This slide latches a small padlock. Datum: key axis; x right, y up, mm. At rest it must hold the shackle's toe, whose face is at x -6.5, by 1 mm, in a notch from y 8.3 to 11.6. A pull puts 25 N upward on it. The toe also snaps in from above, pushing it aside. Guides: above at y 11.25, below at y 8.25 (x -6.0 to 0.95), and a channel, y 4.8 to 7.6, from x 5.0. Stops: x 0.95 below the lower guide, and x 5.0 beside the channel. The room is 1.8 deep. A spring on y 6.2 presses left with 0.8 to 1.5 N, from x 7.5 at rest. The key's bit pushes right at y 3.2, ending at x 2.55, and may be forced with 78 N. Greased, indoors. 20,000 a year.

Everything happens in one plane, so the pawl is a flat blank: DC01 steel strip 1.5 thick, stamped in one stroke, tumbled and zinc-plated. It has 0.3 of play in the 1.8 room.

The nose reaches x -7.5, 1.0 behind the toe's face. The leg's face starts at x 1.05, so the key moves it 1.5 and the nose clears by 0.5. Forced further, the leg meets the stop at x 5.0, close to the push, and hardly bends.

Key and spring act 3 mm apart and try to twist the slide. A tail, 2.3 wide and reaching x 7.5, runs in the channel as a second guide. Nose and tail bear about 13 mm apart, so the slide resists jamming.

The nose's front leans back 12 degrees toward its top, rounded 0.5, and the closing toe wedges it aside. Its lower edge is square to the pull. Leg and tail are at least 1.5 thicknesses wide for the punch.

CAD program (FreeCAD, mm):

```python
"""Pawl."""

import FreeCAD as App
import Part
from FreeCAD import Vector
from math import cos, radians, sin, tan

SHACKLE_D = 2.4
SHACKLE_R = 7.7
PAWL_T = 1.5
PAWL_BITE = 1
PAWL_TRAVEL = 1.5
PAWL_LOW, PAWL_CATCH, PAWL_TOP, PAWL_BACK = 2, 8.5, 11, 3.4
NOSE_RAMP = 12  # the lead-in, on which the closing toe wedges the pawl aside
TAIL_X, TAIL_Y, TAIL_W = 7.5, 6.2, 2.3  # the pawl's tail runs in the spring's channel, as its second guide
BIT_R = 4.2
BIT_T = 2
BIT_EDGE = 0.4
KEY_TURN = 205
NOSE_X = -SHACKLE_R + SHACKLE_D / 2 - PAWL_BITE
BIT_TIP_X = ((BIT_EDGE - BIT_T / 2) * cos(radians(KEY_TURN))
             + (BIT_EDGE - BIT_R) * sin(radians(KEY_TURN)))  # past upright, the tip pushes square on the talon
TALON_X = BIT_TIP_X + BIT_EDGE - PAWL_TRAVEL
PAWL = [(NOSE_X, PAWL_CATCH, 0.2), (TALON_X, PAWL_CATCH, 0.3), (TALON_X, PAWL_LOW, 0.75), (PAWL_BACK, PAWL_LOW, 0.75),
        (PAWL_BACK, TAIL_Y - TAIL_W / 2, 0.3), (TAIL_X, TAIL_Y - TAIL_W / 2, 0.3), (TAIL_X, TAIL_Y + TAIL_W / 2, 0.3),
        (PAWL_BACK, TAIL_Y + TAIL_W / 2, 0.3), (PAWL_BACK, PAWL_TOP, 0.75),
        (NOSE_X + (PAWL_TOP - PAWL_CATCH) * tan(radians(NOSE_RAMP)), PAWL_TOP, 0.5)]  # corners and their radii

points = [Vector(x, y, -PAWL_T / 2) for x, y, radius in PAWL]
part = Part.Face(Part.makePolygon(points + points[:1])).extrude(Vector(0, 0, PAWL_T))
for x, y, radius in PAWL:
    corner = Vector(x, y, 0)
    edge = min(part.Edges, key=lambda e: e.CenterOfMass.distanceToPoint(corner))
    part = part.makeFillet(radius, [edge])

result = part
Part.show(result)
```
